Inside a 24 V truck the battery current passes a fuse, two contactors and a distribution block, mounted in a row. Three equal connections join them, so 180 a year.

Each runs between two M8 terminal posts, 18 mm in diameter, level with each other and 56 mm apart. The posts stand in bays 22 mm wide that are open toward each other; the bay's closed end is 11 mm behind the post's axis. The current is 220 A with all motors at rated power and 411 A at most, for short times. Keep the loss under 3 W each at the highest current, since the cabinet is closed and may stand in a hall at 40 °C. The contact faces must stay good for years without care. Insulating sleeves and boots are fitted afterwards.

Over 56 mm a cable for 400 A, with a lug at each end, has no length left to bend. A solid bar fits: copper, 20 x 5 mm and 76 mm long.

Its 100 mm² carry 2.2 A/mm² at rated power and 4.1 A/mm² at the peak. The resistance between the posts is about 10 microohms, so 411 A loses 1.7 W. A bar of half the thickness would lose 3.3 W, above the limit.

At 20 mm the width covers the whole 18 mm post and leaves 1 mm at each side of the bay. The ends stand 10 mm beyond the holes, 1 mm short of the bay's end. The holes are 9 mm for M8 screws, which takes up small errors between the posts.

The bar is sawn from stock and drilled, and it is deburred so that it lies flat and does not cut its sleeve. Tin plating keeps the contact faces from oxidising. Both ends are alike, so it cannot be fitted the wrong way round.

The model, in build123d:

```python
"""Supply link."""

from functools import cache
from build123d import *

MAST_BULKHEAD_X = -150
JUNCTION_AT = (260, 400)
BACKPLATE_X = -958
TOP_ROW = 740
LOW_ROW = 555
UNITS = {  # y of each copy, z, width, height, depth on the backplate
    "Main fuse": ((-343,), TOP_ROW, 56, 100, 40), "Main contactor": ((-272, -186), TOP_ROW, 80, 90, 60), "Distribution block": ((-72,), TOP_ROW, 140, 90, 50),
    "Vehicle controller": ((260,), TOP_ROW, 200, 110, 55), "Control fuse": ((-343,), LOW_ROW + 50, 48, 50, 30), "Traction controller": ((-150,), LOW_ROW, 170, 150, 65),
    "Steering controller": ((0,), LOW_ROW, 110, 150, 50), "DC converter": ((110,), LOW_ROW, 90, 150, 36)}
DIN_RAIL = (270, LOW_ROW, 200)
DIN_MODULES = {"Safety relay": (220, 68), "Ethernet switch": (279, 35), "Wireless client": (326, 45)}
LINK_W = 20
LINK_T = 5
LINK_LEVEL = 34
LINK_POSTS = {  # to the right of the unit's middle, above it, and the way in which the link leaves, in degrees from the right upward
    "Main fuse": [(0, 24, 0)], "Main contactor": [(-15, 24, 180), (15, 24, 0)], "Distribution block": [(-43, 24, 180), (-45, -32.5, 270), (-19, -32.5, 270)],
    "Traction controller": [(33, 62.5, 90), (59, 62.5, 90)]}
CLEAR = {3: 3.4, 4: 4.5, 5: 5.5, 6: 6.6, 8: 9, 10: 11, 12: 13.5, 16: 17.5, 20: 22}
UP = (0, 0, 1)
AHEAD = (1, 0, 0)
ASTERN = (-1, 0, 0)
HUNG = (Align.CENTER, Align.CENTER, Align.MAX)
CUT = Mode.SUBTRACT


def on(point, z_dir=UP, x_dir=None):
    """A place at a point, with its z along z_dir."""
    return Plane(origin=point, x_dir=x_dir or ((0, 1, 0) if abs(z_dir[0]) > 0.99 else AHEAD), z_dir=z_dir).location


def block(xs, ys, zs, mode=Mode.ADD):
    with Locations((sum(xs) / 2, sum(ys) / 2, sum(zs) / 2)):
        Box(abs(xs[1] - xs[0]), abs(ys[1] - ys[0]), abs(zs[1] - zs[0]), mode=mode)


def drill(places, d, depth=60.0, start=0.0):
    """Holes down the -z of each place."""
    with Locations(*[p * Pos(0, 0, -start) for p in places]):
        Cylinder(d / 2, depth, align=HUNG, mode=CUT)


def on_backplate(y, z):
    return on((BACKPLATE_X, y, z), ASTERN, (0, -1, 0))


def link_posts(name):
    """The tops of a unit's terminal posts, with x along their links."""
    return [Pos(-y, z, LINK_LEVEL) * Rot(Z=180 - way) for y, z, way in LINK_POSTS.get(name, ())]


UNIT_PLACES = {**{name: [on_backplate(y, z) for y in ys] for name, (ys, z, *_) in UNITS.items()}, **{name: [on_backplate(y, DIN_RAIL[1])] for name, (y, _) in DIN_MODULES.items()},
               "Mast junction box": [on((MAST_BULKHEAD_X, *JUNCTION_AT), ASTERN, (0, -1, 0))]}
POST_PLACES = {name: [at * post for at in UNIT_PLACES[name] for post in link_posts(name)] for name in LINK_POSTS}
B_PLUS = [*POST_PLACES["Main fuse"], *POST_PLACES["Main contactor"], POST_PLACES["Distribution block"][0]]
LINKS = {"Supply link": list(zip(B_PLUS[::2], B_PLUS[1::2])), "Traction link": list(zip(POST_PLACES["Distribution block"][1:], POST_PLACES["Traction controller"]))}  # from post to post


@cache
def make_link(name):
    # a sleeve and two push-on boots insulate it; they are left off
    start, end = LINKS[name][0]
    pitch = round((end.position - start.position).length, 1)
    with BuildPart() as bar:
        block((-LINK_W / 2, pitch + LINK_W / 2), (-LINK_W / 2, LINK_W / 2), (0, LINK_T))
        drill([Pos(x, 0, LINK_T) for x in (0, pitch)], CLEAR[8])
    return bar.part


result = make_link('Supply link')
```
